- Spreads the pull of one rod to two links that shut a gripper's jaws.
- Datum: midpoint between the two link pins; x across, z up, in mm.
- Link pins: Ø3 × 11.8 rollers at x ±8; they must come out by hand once the walls are off.
- Links: 5.8 thick, end radius 2.6. Each swings from level outward to just past straight down.
- Jaws: as they open, they swing past this part's lower corners and come within 2.7 of the points x ±8.4, z −0.7.
- Rod: Ø5.96 from below, ending at z −1.6, with flats 4.92 apart that must be kept from turning. It has an M3 thread in its end for a countersunk screw.
- Walls in front and behind, 12 apart, guide this part over 14.8 of travel.
- It lands on a stop at z −3.1; when raised, 3.4 is free above the datum.
- Loads: 229 N from the rod, 1,260 N along each link when shut.
- Grease, some chips. 600 a year.

1,260 N on a 3 mm pin held in 5.9 mm of metal is 71 MPa. That rules out soft steel for a part that wears, so I choose pre-hardened 42CrMo4 and mill outline, pin holes and forks in one set-up. Nothing is hardened afterwards, so the pin spacing stays as cut.

The part is 11.9 deep and slides between the walls with 0.1 of play; the walls also keep the pins in their H7 holes. Forks 6 wide run right through from top to bottom, because the links end up pointing down. They start 4.8 from the centre, 0.6 clear of the links' ends.

In height it fills what there is: 3.1 down to the stop and 2.9 up, which leaves 1.4 mm of metal over the pins. The corners are rounded to 2.4, so the opening jaws pass them with 0.3 to spare; square ones would be hit. A slot 5 wide and 1.5 deep in the underside holds the rod's flats. The countersink on top sinks the M3 head flush.

The part in CadQuery (millimetres):

```python
"""Crosshead. Forked at both ends for the links; the side plates guide it."""

import cadquery as cq

ROD_FLATS = 5
ROD_FLATS_L = 1.5
BLOCK_D = 12
ROLLER_D = 3
FORK_W = 6
CROSS_X, CROSS_END, CROSS_UP, CROSS_DOWN, CROSS_CORNER, CROSS_FORK_X = 8, 2.8, 2.9, 3.1, 2.4, 4.8
CROSS_SCREW_HOLE, CROSS_SCREW_LEAD = 3.2, 1.5
ROLLER_LEAD = 0.2                   # chamfer at the mouth
MOVING_W = BLOCK_D - 0.1            # jaws and crosshead, guided between the side plates


def pair(x, y):
    """A point and its mirror image, left and right."""
    return [(-x, y), (x, y)]


fork_slots = (
    cq.Workplane("XY")
    .pushPoints(pair(CROSS_FORK_X + CROSS_X, 0))
    .box(2 * CROSS_X, FORK_W, 2 * CROSS_X)
)
rod_seat = (
    cq.Workplane("XY", origin=(0, 0, -CROSS_DOWN))
    .box(ROD_FLATS, BLOCK_D, ROD_FLATS_L, centered=(True, True, False))
)

crosshead = (
    cq.Workplane("XZ")
    .center(0, (CROSS_UP - CROSS_DOWN) / 2)
    .rect(2 * (CROSS_X + CROSS_END), CROSS_UP + CROSS_DOWN)
    .extrude(MOVING_W / 2, both=True)
    .edges("|Y").fillet(CROSS_CORNER)
    .cut(fork_slots)
    .cut(rod_seat)
    .faces("<Y").workplane(origin=(0, 0, 0))
    .pushPoints(pair(CROSS_X, 0))
    .cskHole(ROLLER_D, ROLLER_D + 2 * ROLLER_LEAD, 90)
    .faces(">Z").workplane(origin=(0, 0, 0))
    .cskHole(CROSS_SCREW_HOLE, CROSS_SCREW_HOLE + 2 * CROSS_SCREW_LEAD, 90)
)

result = crosshead
```
